A stylus head has a small air cylinder that raises and lowers a ball bush. This part hangs the cylinder from the head's upright. Positions: x right and y rearward from the stylus axis, z from the upright's foot.

- Upright: 30 x 10, its foot centred at y = 65. It has M4 threads at x = ±5.5, and a hole and a slot for 3 mm pins at x = ±11.5.
- Cylinder: axis at y = 41, shoulder at z = -10. Below the shoulder is an M10 x 1 nose, 8 long, with a nut 4 high. The body's end is 18.3 square and must not turn. An M5 port faces right, 8 above the shoulder, with a fitting 8 across flats.
- Bush: 19 across, moves along the stylus axis and can sit 0.3 off it. It must pass untouched.
- Moving screw heads rise to z = -17.
- Cylinder force: up to 121 N.
- 200 a year, used indoors.

The cylinder's nose decides the heights. Of its 8 mm, the nut needs 4, so the floor it is clamped to is 4 thick. With the shoulder at z = -10 the underside comes to -14, 3 clear of the moving screw heads, and the block is 14 high.

A pocket 18.6 wide holds the square body with 0.15 a side, which stops it turning. The port lies 2 below the block's top, so the pocket is open to the right to let the fitting in.

The floor is the weakest place. At the pocket's rear edge, 9.3 from the cylinder's axis, 121 N gives 121 x 9.3 x 6 / (30 x 4²) = 14 MPa, easy for milled 6061-T6.

The block is 30 x 85 and surrounds the bush with a 20 mm bore, 0.5 clear all round. Two M4 screws from below, sunk, and two pins pressed into the top fix it to the upright. Bore and pocket are cut in one holding.

CAD program (CadQuery, mm):

```python
"""Guide block. Here z counts from its underside, 14 below the upright's foot."""

import cadquery as cq

CLEAR = {3: 3.4, 4: 4.5, 5: 5.5, 6: 6.6}  # ISO 273 medium
CBORE = {3: (6.5, 3.5), 4: (7.5, 4.5), 5: (10, 5.5), 6: (11, 6.5)}  # across and deep, for ISO 4762 heads
PIN_TIGHT = 2.97
PIN_IN = 5
EDGE = 0.5  # chamfer of edges and lead-ins
REAM_STOCK, REAM_PAST = 0.2, 1
BOTH = (-1, 1)

HEAD_W = 30
GUIDE_T = 14
GUIDE_L = 85
HANGER_T = 10
HANGER_Y = GUIDE_L - HEAD_W / 2 - HANGER_T
FOOT_SCREW_X = 5.5
PIN_X = 11.5
CYLINDER_Y = 41
NOSE_D = 10
POCKET_W, POCKET_BACK, POCKET_R, POCKET_FLOOR = 18.6, 13, 3.5, 4
NOSE_HOLE = NOSE_D + 0.2
BUSH_D = 19
GUIDE_BORE = BUSH_D + 1  # the bush passes without touching

guide = (
    cq.Workplane("XY", origin=(0, -HEAD_W / 2, 0))
    .box(HEAD_W, GUIDE_L, GUIDE_T, centered=(True, False, False))
    .faces(">Z")
    .workplane(origin=(0, 0, GUIDE_T))
    .hole(GUIDE_BORE)
    .faces("|Z")
    .edges()
    .chamfer(EDGE)
)

# keeps the cylinder from turning; open toward its ports
pocket = (
    cq.Workplane("XY", origin=(HEAD_W - POCKET_BACK, CYLINDER_Y, POCKET_FLOOR))
    .rect(2 * HEAD_W, POCKET_W)
    .extrude(GUIDE_T)
    .edges("|Z")
    .fillet(POCKET_R)
)
guide = guide.cut(pocket)

# cylinder nose
guide = guide.faces(">Z").workplane(origin=(0, CYLINDER_Y, GUIDE_T)).hole(NOSE_HOLE)

# hanger screws
guide = (
    guide.faces("<Z")
    .workplane(origin=(0, HANGER_Y + HANGER_T / 2, 0))
    .pushPoints([(s * FOOT_SCREW_X, 0) for s in BOTH])
    .cboreHole(CLEAR[4], *CBORE[4])
)

# hanger pins
guide = (
    guide.faces(">Z")
    .workplane(origin=(0, HANGER_Y + HANGER_T / 2, GUIDE_T))
    .pushPoints([(s * PIN_X, 0) for s in BOTH])
    .cboreHole(round(PIN_TIGHT - REAM_STOCK, 1), PIN_TIGHT, PIN_IN, depth=PIN_IN + REAM_PAST)
    .faces(">Z")
    .edges(cq.selectors.RadiusNthSelector(0))
    .chamfer(EDGE)
)

result = guide
```
